Every pluggable optical module carries its type, serial number and laser class on one face. That face slides into a metal cage with about 0.2 mm of clearance, many times over the module's life.
- Place: a flat recess in nickel-plated metal, 24.2 x 10.3 mm, 0.2 mm deep, with 0.4 mm corner radii.
- Nothing may stand above the recess's rim.
- Applied by hand, in one go, at 200,000 a year.
- The face runs at up to 70 °C, and fingers rub it.

Sliding past the cage is what would peel a label, so it has to lie below the rim. Polyester 0.1 mm thick in the 0.2 mm recess stays 0.1 mm down. Polyester also stands 70 °C and handling better than paper, and takes fine print.

I cut it to 23.6 x 9.6 mm. That leaves 0.3 mm at each end and 0.35 mm along each side, enough to place it by hand without an edge climbing the rim.

The corners have a radius of 1.4 mm, larger than the recess's own. A round corner gives a fingernail less to lift, and it stays clear of the recess's corners if the label goes on slightly askew. It is die-cut from self-adhesive sheet.

The model, in OpenSCAD:

```openscad
// Label.

$fn = 96;

LABEL_L = 23.6;
LABEL_W = 9.6;
LABEL_R = 1.4;
LABEL_T = 0.1;

linear_extrude(height = LABEL_T)
    offset(r = LABEL_R)
        square([LABEL_L - 2 * LABEL_R, LABEL_W - 2 * LABEL_R], center = true);
```
